Where a gearbox's shaft doesn't come out, the cover's seal bore stays open and must be closed for good, against oil inside and dust outside.
- Bore: 66.675 mm in cast iron, 11 mm long, with a lead-in 0.7 mm deep and 1.2 mm long at the outer face.
- The shaft's end lies 15 mm behind that outer face and turns.
- Nothing should stand proud of the cover.
- Oil: up to 95 °C, 121 mm of head over the bore's lowest point, and at most 0.1 bar in the case.
- It is driven in from outside with sealant, and a fitter must be able to pull it out when the bearings are changed.
- 1,500 a year.

The pressure is slight: 0.1 bar on a 66.7 mm disc is 35 N. Grip and sealing matter more than strength, so a thin drawn cup is enough. DC01 sheet, 1.5 mm thick, draws easily from a round blank.

The cup is 66.775 mm across, 0.1 mm over the bore, and its wall springs in as it is driven. It is 9 mm high. The outer corner radius is 4.5 mm, which leads the cup into the bore and leaves 4.5 mm of straight wall, 3.8 mm of it past the bore's lead-in, to hold and seal. The inner radius of 3 mm, two thicknesses, keeps the sheet from tearing.

The closed end goes inwards. Set 0.5 mm below the cover's face, it stays 5.5 mm off the turning shaft, and its thin floor can be drilled for a screw puller.

The part in CadQuery (millimetres):

```python
"""Bore plug. Its closed end lies on z = 0 and +Z points out of the gearbox; the cover's outer face is at z = 9.5."""

import cadquery as cq

INCH = 25.4
OUT_SEAL = (2 * INCH, 2.625 * INCH, 8)
BORE_PLUG_D, BORE_PLUG_T, BORE_PLUG_H, BORE_PLUG_R = OUT_SEAL[1] + 0.1, 1.5, 9, 3  # driven in with sealant

r, t = BORE_PLUG_D / 2, BORE_PLUG_T

result = (
    cq.Workplane("XY")
    .circle(r)
    .extrude(BORE_PLUG_H)
    .faces("<Z")
    .edges()
    .fillet(BORE_PLUG_R + t)
    .faces(">Z")
    .shell(-t)
)
```
